On a filling machine a moving saddle ends in two legs, and a riser that carries the tray stands above them. Design the plate between. Positions are from the plate's centre, x along the travel.

Below: each leg's top is 56 mm long in x and 10 mm wide, from y 58 to 68 on either side, with M4 threads at x ±18, y ±63. A fixed cover lies 2 mm under the leg tops.

Above: the riser is 176 x 108 mm and 8 mm thick. Its M4 screws come down at x ±82, y ±42 and reach 8 mm below it. Beyond y ±54 the tray's skirt passes 3 mm above the riser's underside.

The plate carries up to 90 N, possibly all at one end, and is accelerated with every fill, so it should be light. Oil may drip on it. Quantity: 120 a year.

The plate has to spread two legs 126 mm apart to screws 164 mm apart, and stay light. It is 6061, milled to 180 x 140 x 10 mm, which covers riser and legs with 2 mm to spare.

The worst load is 90 N at one pair of riser screws, 54 mm beyond the legs. There the section is 140 mm less the window's 70 mm chord, and the stress is about 4 MPa. So a 90 mm window in the middle is affordable, and it saves 170 g.

The 10 mm thickness comes from the screws. The riser's go 8 mm deep into through threads, and their tips stay clear of the cover below. The leg screws' heads are 4 mm high and the tray's skirt leaves only 3, so they sit in counterbores 5 mm deep, 1 mm below the surface.

The part in FreeCAD (millimetres):

```python
"""Table plate: x and y from its centre, z from 30 mm below the leg tops, so that it lies from z = 30 to 40."""

import FreeCAD as App
import Part
from FreeCAD import Vector

DOWN = Vector(0, 0, -1)
UP = Vector(0, 0, 1)
SIDES = (-1, 1)
CLEARANCE = {3: 3.4, 4: 4.5, 5: 5.5, 6: 6.6}  # ISO 273, medium
COUNTERBORE = {3: 6, 4: 8, 5: 10, 6: 11}


class Screws:
    """Like screws of one joint: where their heads bear, the way they point, and what they clamp before the thread."""

    def __init__(self, d, way, grip, seats):
        self.d = d
        self.way = way
        self.grip = grip
        self.seats = seats

    @property
    def mouths(self):
        return [point + self.way * self.grip for point in self.seats]


def grid(a, b):
    return [(i * a, j * b) for i in SIDES for j in SIDES]


LEG_Y = (58, 68)
LEG_TOP = 30
TABLE_PLATE = (180, 140, 10)
RISER = (176, 108, 8)
TABLE_WINDOW = 90
RISER_Z = LEG_TOP + TABLE_PLATE[2]
TRAY_Z = RISER_Z + RISER[2]
TABLE_SCREWS = Screws(4, DOWN, 5, [Vector(x, y, LEG_TOP + 5) for x, y in grid(18, sum(LEG_Y) / 2)])
RISER_SCREWS = Screws(4, DOWN, RISER[2], [Vector(x, y, TRAY_Z) for x, y in grid(82, 42)])


def drill(shape, starts, way, d, depth):
    return shape.cut([Part.makeCylinder(d / 2, depth, start, way) for start in starts])


def clearance_holes(shape, screws, counterbore):
    """Holes for the shanks, with counterbores that reach so far above the heads' seats."""
    shape = drill(shape, screws.seats, screws.way, CLEARANCE[screws.d], screws.grip)
    return drill(shape, screws.seats, screws.way * -1, COUNTERBORE[screws.d], counterbore)


def tapped_holes(shape, screws, through):
    """Threads through a wall of that thickness."""
    return drill(shape, screws.mouths, screws.way, screws.d, through)


def plate(size, z=0, corner=2):
    box = Part.makeBox(size[0], size[1], size[2], Vector(-size[0] / 2, -size[1] / 2, z))
    upright = [e for e in box.Edges if e.BoundBox.ZLength > size[2] / 2]
    return box.makeFillet(corner, upright)


table = plate(TABLE_PLATE, LEG_TOP, 3)
table = clearance_holes(table, TABLE_SCREWS, TABLE_PLATE[2])
table = tapped_holes(table, RISER_SCREWS, TABLE_PLATE[2])
table = drill(table, [Vector(0, 0, LEG_TOP)], UP, TABLE_WINDOW, TABLE_PLATE[2])

result = table
Part.show(result)
```
